Two M10 screws hold a crossbar for wire feeders on top of a welded boom. The bar is a hollow aluminium extrusion, 60 mm high, with thin inner walls and a 10 mm slot along its top. Tightened directly, the screws would crush it. Design what goes between screw and bar.

The bar has a 16 mm hole straight through, top to bottom, on the line of the slot. It stands on a 12 mm steel deck, threaded M10 right through. Each screw is tightened to about 27 kN, and the load that hangs in front of the bar tips it, which adds about 2.5 kN to each. The bar itself must end up gripped firmly, not just trapped loosely. Spatter and damp are possible. 120 a year.

The screw force should go down a steel sleeve to the deck, with only a set share of it squeezing the aluminium. I turn a flanged bush from C45 and zinc plate it.

The sleeve is 15.7 mm outside for the 16 mm hole and 11 mm inside for the screw. That leaves 99 mm² of steel, and 27 kN gives about 270 MPa, which C45 bears. The foot has less, because its edges are broken inside and outside. Chamfers of 0.5 mm would leave only 57 mm², and if the sleeve carries all 27 kN, that is about 480 MPa, above the yield of C45. I therefore break the bush's edges by only 0.1 mm, which leaves 90 mm² and about 300 MPa. That is just under the 305 MPa or so at which normalised C45 of this size yields, and what the bar takes of the 27 kN lowers it further.

Its length is 0.1 mm less than the height of its own bar: 59.9 mm for a bar of exactly 60 mm. The flange therefore grips the bar first, presses it down 0.1 mm, and then the sleeve bottoms on the deck. This relies on the extrusion's height, which can be a few tenths out either way; with a fixed 59.9 mm, a bar well over 60 mm would take more of the force, and one under 59.9 mm would not be gripped at all. I therefore measure each bar beside its two holes, turn each sleeve to 0.1 mm less than the height at its hole, and keep the two with that bar.

The flange is 30 mm wide, to bear on both sides of slot and hole, and 8 mm thick. An M10x80 then reaches 12 mm into the deck, its full thickness.

CAD program (CadQuery, mm):

```python
"""Bar bush. A tenth shorter than the bar, so that its flange grips before it bottoms."""

import cadquery as cq

CLEAR = {3: 3.4, 4: 4.5, 5: 5.5, 6: 6.6, 8: 9, 10: 11, 12: 13.5, 16: 17.5, 20: 22}
RUN = 0.1
WIDE_PLAY = 0.3
BAR = 60  # nominal: each sleeve is turned to suit the height measured at its hole
BAR_BUSH, BAR_BUSH_FLANGE = 16, (30, 8)  # takes the screw's force through the hollow bar

flange, thick = BAR_BUSH_FLANGE
# Wider chamfers would leave the foot too little steel
edge = 0.1

bush = (
    cq.Workplane("XY")
    .circle(flange / 2)
    .extrude(thick)
    .edges("%CIRCLE")
    .chamfer(edge)
    .faces("<Z")
    .workplane()
    .circle((BAR_BUSH - WIDE_PLAY) / 2)
    .extrude(BAR - RUN)
    .faces("<Z")
    .edges()
    .chamfer(edge)
    .faces("<Z")
    .workplane()
    .hole(CLEAR[10])
    .edges(cq.selectors.RadiusNthSelector(0))
    .chamfer(edge)
)

result = bush
```
